A drone's camera gimbal hangs from soft dampers, to keep the rotors' vibration out of the picture. This part joins dampers and gimbal.

In mm from the yaw axis, x to the side, y to the rear:

- Four silicone dampers at (±28, -3) and (±28, 13), each with a 5 mm neck and a groove for 1.5 mm sheet.
- Yaw motor below, 28 across: three M2 screws on a 14 mm circle, one of them straight ahead, and a 4 mm hollow shaft for leads.
- Another lead, in a 4 mm bush, passes at (8.5, -6.5).
- A 2 mm pin turns with the gimbal at radius 15.7. It points rearward in the middle position, and must be stopped after 95 degrees each way, against 0.04 N m.
- Safety screws with 4 mm shoulders pass at (±17, -8), and must not touch in flight.
- The electronics cover begins at y = 26.
- Hanging mass about 0.1 kg; spray; 120 a year.

Everything here is a hole in a plane, so it is a flat plate, cut by laser from 1.5 mm 5052 sheet to suit the dampers' grooves. It hangs in the open, so it is anodised.

The plate measures 70 x 34 mm, with 5 mm corners, and ends 5 mm short of the electronics cover.

A curved slot, 3 mm wide, is the yaw stop. Its centre line runs 93.2 degrees each way, and the pin's play in it makes up the rest of the 95. The pin meets its end with 0.04 / 0.0157 = 2.5 N. The slot lies just outside the motor and leaves the front of the plate to carry it. There the safety screws' holes leave two strips on each side, 2 mm wide at the front edge and 2.8 mm at the slot's end. Half the weight, 0.5 N, with 11 mm from hole to damper, bends them with 0.5 x 11 / (4.8 x 1.5² / 6) = 3 MPa, which is little for 5052.

The holes for the safety screws are 6 mm, so there is 1 mm round each shoulder for the dampers to work in. The motor's screw holes are 2.4 mm.

The model, in OpenSCAD:

```openscad
// Gimbal plate, with its origin on the yaw axis. The gimbal's stop pin runs in its curved slot.
//
// YAW_Y, PLATE_Y, DAMPERS and TETHERS give y from the aircraft's centre; the sketch takes YAW_Y off.

$fn = 96;

SHEET_T = 1.5;
YAW_Y = -98;
YAW_RANGE = 95;
STOP_D = 2;
YAW_STOP = [15.7, 18];
STOP_SLOT_W = 3;
PLATE_SIZE = [70, 34];
PLATE_R = 5;
PLATE_Y = -94;
DAMPERS = [for (x = [-28, 28], y = [-101, -85]) [x, y]];
DAMPER_NECK_D = 5;
TETHERS = [for (x = [-17, 17]) [x, -106]];
TETHER_HOLE_D = 6;
STATOR_PCD = 14;
HOLLOW_D = 4;
YAW_LEAD_AT = [8.5, -6.5];
M2_CLEAR = 2.4;
eps = 0.01;

swing = YAW_RANGE - (STOP_SLOT_W - STOP_D) / 2 / YAW_STOP[0] * 180 / PI;

// Holes for three M2 screws and the leads.
module motor_face(pcd) {
    circle(d = HOLLOW_D);
    for (i = [0:2])
        rotate(-90 + i * 120) translate([pcd / 2, 0]) circle(d = M2_CLEAR);
}

function arc(r, from, to, n) =
    [for (i = [0:n]) let (a = from + (to - from) * i / n) r * [cos(a), sin(a)]];

// Slot of width w with round ends, along an arc of radius r about the origin.
module slot_arc(r, from, to, w) {
    n = ceil($fn * abs(to - from) / 360);
    polygon(concat(arc(r + w / 2, from, to, n), arc(r - w / 2, to, from, n)));
    for (a = [from, to])
        rotate(a) translate([r, 0]) circle(d = w);
}

module plate_outline() {
    translate([0, PLATE_Y - YAW_Y])
        offset(r = PLATE_R)
            square(PLATE_SIZE - 2 * [PLATE_R, PLATE_R], center = true);
}

module plate_holes() {
    for (p = DAMPERS)
        translate([p[0], p[1] - YAW_Y]) circle(d = DAMPER_NECK_D);
    for (p = TETHERS)
        translate([p[0], p[1] - YAW_Y]) circle(d = TETHER_HOLE_D);
    translate(YAW_LEAD_AT) circle(d = HOLLOW_D);
    slot_arc(YAW_STOP[0], 90 - swing, 90 + swing, STOP_SLOT_W);
    motor_face(STATOR_PCD);
}

module plate() {
    difference() {
        linear_extrude(SHEET_T) plate_outline();
        translate([0, 0, -eps]) linear_extrude(SHEET_T + 2 * eps) plate_holes();
    }
}

plate();
```
